A trolley's push handle hangs on two force sensors, and this arm carries one of them from the end of a steel cross bar. Take the centre of the bar's end as datum; the bar is 38.1 mm deep and 25.4 high there. Its ends are cut at 5 degrees, so that the two arms spread to the rear; lengths behind the datum run along the arm.

The sensor's seat is an upright face 183 mm behind, with M4 screws 12.5 and 24.5 mm above the datum, reaching 7.3 mm in. The handle's axis lies 177 mm behind and 50 above. Allow 400 N there on one arm, downward or fore and aft. The seats on both arms must line up, or the sensors are strained.

Sensor leads enter the hollow bar through a 16 mm bush. A cover is held by 3 mm screws at (31, 2.5) and (98, 9.5) and a 6 mm peg at (152, 15.5). It leaves 12 mm of thickness. Make 40 a year.

The sensor screws into the arm's end, so the edge must hold an M4 thread. Plate of 9.53 mm leaves 2.8 mm of steel on either side of it and fits the 12 mm allowed; 6.35 mm would leave 1.2. The holes are drilled 12 mm deep, past the screws' ends.

The root stands 3 mm proud of the bar above, below and in front, which gives the weld a ledge. From there the arm tapers to an end face 25 mm high. Two windows lighten it. With all 400 N on one arm, the strips beside the larger window see about 90 MPa, well inside S235.

The outline, windows and bush hole are laser-cut, with 1 mm left on at the seat. The seat's face is milled to size, upright and at 5 degrees to the bar, not squared to an arm that the weld may have pulled, and its threads and the cover holes are made only after both arms are welded to the bar, in one jig, so that welding distortion doesn't reach the sensors.

The model, in CadQuery:

```python
"""Handle arm. x runs to the rear along the arm and y up, from the trolley's own zero: the brief's datum, the centre of the bar's end, lies at (674.05, 994.5). The sensor on its end is safe to 1470 N, over three times the load, so it needs no stop."""

import math
import cadquery as cq


def sin(angle):
    return math.sin(math.radians(angle))


def cos(angle):
    return math.cos(math.radians(angle))


PANEL_T = 3
TUBE = 25.4
UPRIGHT_DEEP = 38.1
CLEAR = {3: 3.4, 3.5: 3.8, 4: 4.5, 5: 5.5, 6: 6.6, 8: 8.4, 10: 10.5}  # clearance holes
UPRIGHT_Y = 655  # front face of the bar
BASKET_BACK = UPRIGHT_Y + UPRIGHT_DEEP
HANDLE_Y = 850
HANDLE_Z = 1045
SPLAY = 5
TOP_BAR_Y = UPRIGHT_Y + UPRIGHT_DEEP / 2
TOP_BAR_Z = 994.5
ARM_T, ARM_RIM, BUSH_HOLE, ARM_SCREWS = 9.53, 3, 16, [(705, 997), (772, 1004)]
ARM_PEG, ARM_PEG_D = (826, 1010), 6  # carries the cover's rear end
ARM_WINDOWS = [[(715, 989), (764, 996), (764, 1010.5), (715, 1007)], [(780, 998), (815, 1002), (815, 1014), (780, 1011.5)]]
CELL_HOLES = (6, -6, -26, -38)
CELL_OUT = PANEL_T + ARM_T / 2  # from the cover's face on the trolley's inner side to the arm's middle
HANDLE_AT = TOP_BAR_Y + (HANDLE_Y - TOP_BAR_Y + CELL_OUT * sin(SPLAY)) / cos(SPLAY)  # the handle's axis, along the arm
PLUG_FLAT = 6
CELL_DRILL = 12

CELL_FACE = HANDLE_AT + PLUG_FLAT
ARM_TAPS = [(HANDLE_Z + z, 0) for z in CELL_HOLES[2:]]

root, low, high = UPRIGHT_Y - ARM_RIM, TOP_BAR_Z - TUBE / 2 - ARM_RIM, TOP_BAR_Z + TUBE / 2 + ARM_RIM
corners = [(root, low), (BASKET_BACK + ARM_RIM, low), (CELL_FACE, HANDLE_Z + CELL_HOLES[3] - 7), (CELL_FACE, HANDLE_Z + CELL_HOLES[2] + 6), (root, high)]
arm = (
    cq.Workplane("XY")
    .polyline(corners)
    .close()
    .extrude(ARM_T)
    .edges("|Z and <X")
    .fillet(5)
    .edges(cq.selectors.NearestToPointSelector((BASKET_BACK + ARM_RIM, low, ARM_T / 2)))
    .fillet(10)
)

arm = (
    arm.copyWorkplane(cq.Workplane("XY", origin=(0, 0, ARM_T)))
    .pushPoints([(TOP_BAR_Y, TOP_BAR_Z)])
    .hole(BUSH_HOLE)
    .pushPoints(ARM_SCREWS)
    .hole(CLEAR[3])
    .pushPoints([ARM_PEG])
    .hole(CLEAR[ARM_PEG_D])
)

for window in ARM_WINDOWS:
    arm = arm.cut(cq.Workplane("XY").polyline(window).close().extrude(ARM_T).edges("|Z").fillet(4))

taps = (
    cq.Workplane("YZ", origin=(CELL_FACE, 0, ARM_T / 2))
    .pushPoints(ARM_TAPS)
    .circle(4 / 2)
    .extrude(-CELL_DRILL)
)

result = arm.cut(taps)
```
